This is the floor of a six-armed drone's flat body. Sizes in mm from the body's centre, x forward; 200 a year.
- Six arm brackets, 52 wide, at 30° and every 60°: four M4 each, 262 and 286 out, ±19 across. Each pulls outward with 1.7 kN. The arms swing down beyond 294.
- Six M4 posts, 158 out at the same angles.
- Six upright walls, 2 thick, middles 256 out at 0° and every 60°; tabs 30 long at ±65.
- Legs at (±165, ±152): four M4 each, at ±18.5, ±13.5.
- Hoppers, 220 N laden: M5 at (±112, ±73.5).
- Circuit boards, M3: (±31, ±54), (−128, −19), (−128, 36), (−108 and −52, −170 and −130).
- Cable grommet for an 18 hole at (−150, 0).
- Dew must drain. Hands grip the rim. Keep it light.

The arms load this plate mostly in its own plane, so a thin flat sheet is enough. I use 2 mm 6061-T6. Each bracket's 1.7 kN spreads over four M4 screws: 425 N on 4 × 2 mm is 53 MPa of bearing pressure.

The outline is a hexagon 520 across flats. At each corner a tongue as wide as the bracket reaches 293 and stops short of the swinging arm.

Laser cutting makes the outline and all holes in one pass without a tool. The wall slots are 32.4 × 2.2 with round ends, long enough for a square 30 mm tab to enter. Screw holes have normal clearance: 3.4, 4.5 and 5.5.

Six 3 mm holes near the walls, 240 out, let water go. The rim is chamfered 0.3 on both edges for the hands, and the sheet is black anodised afterwards.

The part in build123d (millimetres):

```python
"""Lower deck."""

import math
from build123d import *

CLEAR = {3: 3.4, 4: 4.5, 5: 5.5}  # clearance holes
EDGE_BREAK = 0.3  # on both edges of the rim, which hands grip
ARM_ANGLES = [30 + 60 * k for k in range(6)]
WALL_ANGLES = [60 * k for k in range(6)]
FLOOR_Z = 732
DECK_T = 2
BELLY_Z = FLOOR_Z - DECK_T
DECK_FLAT, DECK_CORNER = 260, 293  # from the centre to a side, and to the end of a corner's tongue
WALL_R = 255
WALL_T = 2
WALL_TABS, WALL_TAB_L = (-65, 65), 30
SLOT_PLAY = 0.2
OPENING_W = 236
POST_R = 158
DRAIN_D, DRAIN_R = 3, 240
DECK_GROMMET_X = -150
DECK_GROMMET_D = 18
PIN_R = 300
HINGE_W = 52
BRACKET_SCREWS = [(x, y) for x in (-38, -14) for y in (-19, 19)]
TRACK = 714
LEG_X = 165
SPLAY = 16
TEE_D = 31
SKID_Z = TEE_D / 2
LEG_REACH = (BELLY_Z - SKID_Z) / math.cos(math.radians(SPLAY))
LEG_Y = TRACK / 2 - LEG_REACH * math.sin(math.radians(SPLAY))
SHOE_SCREWS = [(x, y) for x in (-18.5, 18.5) for y in (-13.5, 13.5)]
HOPPER_GAP = 52
HOPPER_W = 92
SIDE_T = 1.5
INNER_Y = HOPPER_GAP / 2
HOPPER_Y = INNER_Y + SIDE_T + HOPPER_W / 2
HANGER_X = 112
PDB_POSTS = [(x * 31, y * 54) for x in (-1, 1) for y in (-1, 1)]
INLET_POSTS = [(-128, -19), (-128, 36)]
DRIVER_L = 64
DRIVER_W = 48
DRIVER_AT = (-80, -150)
DRIVER_POSTS = [(x * (DRIVER_L / 2 - 4), y * (DRIVER_W / 2 - 4)) for x in (-1, 1) for y in (-1, 1)]
CUT = Mode.SUBTRACT


def polar(radius, angle):
    return radius * math.cos(math.radians(angle)), radius * math.sin(math.radians(angle))


def tab_slot(length, thickness, rotation=0):
    SlotOverall(length + thickness + 2 * SLOT_PLAY, thickness + SLOT_PLAY, rotation=rotation, mode=CUT)


def holes(diameter, points):
    with Locations(*points):
        Circle(diameter / 2, mode=CUT)


def deck_outline():
    """The hexagon with its corner tongues, the walls' slots, the holes of brackets, posts and legs."""
    with BuildSketch() as deck:
        RegularPolygon(DECK_FLAT, 6, major_radius=False, rotation=ARM_ANGLES[0])
        with PolarLocations(DECK_CORNER, 6, ARM_ANGLES[0]):
            Rectangle(40, HINGE_W, align=(Align.MAX, Align.CENTER))
            Rectangle(40, HINGE_W, align=(Align.MIN, Align.CENTER), mode=CUT)
        fillet(deck.vertices(), 3.5)
        with PolarLocations(WALL_R + WALL_T / 2, 6), Locations(*[(0, y) for y in WALL_TABS]):
            tab_slot(WALL_TAB_L, WALL_T, 90)
        with PolarLocations(PIN_R, 6, ARM_ANGLES[0]):
            holes(CLEAR[4], BRACKET_SCREWS)
        holes(CLEAR[4], POST_HOLES + SHOE_HOLES)
    return deck.sketch


POST_HOLES = [polar(POST_R, a) for a in ARM_ANGLES]
LEG_HEADS = [(sx * LEG_X, sy * LEG_Y) for sx in (-1, 1) for sy in (-1, 1)]
SHOE_HOLES = [(x0 + x, y0 + y) for x0, y0 in LEG_HEADS for x, y in SHOE_SCREWS]
HANGER_HOLES = [(sx * HANGER_X, sy * HOPPER_Y) for sy in (-1, 1) for sx in (-1, 1)]
DRIVER_HOLES = [(DRIVER_AT[0] + x, DRIVER_AT[1] + y) for x, y in DRIVER_POSTS]


def long_edges(deck):
    """Both edges of the deck's rim, the only outline longer than OPENING_W."""
    return [edge for face in deck.faces().filter_by(Plane.XY) for wire in face.wires() if wire.length > OPENING_W for edge in wire.edges()]


with BuildPart() as deck:
    with BuildSketch():
        add(deck_outline())
        holes(DRAIN_D, [polar(DRAIN_R, a) for a in WALL_ANGLES])
        holes(CLEAR[5], HANGER_HOLES)
        holes(CLEAR[3], PDB_POSTS + INLET_POSTS + DRIVER_HOLES)
        holes(DECK_GROMMET_D, [(DECK_GROMMET_X, 0)])
    extrude(amount=DECK_T)
    chamfer(long_edges(deck), EDGE_BREAK)

result = deck.part
```
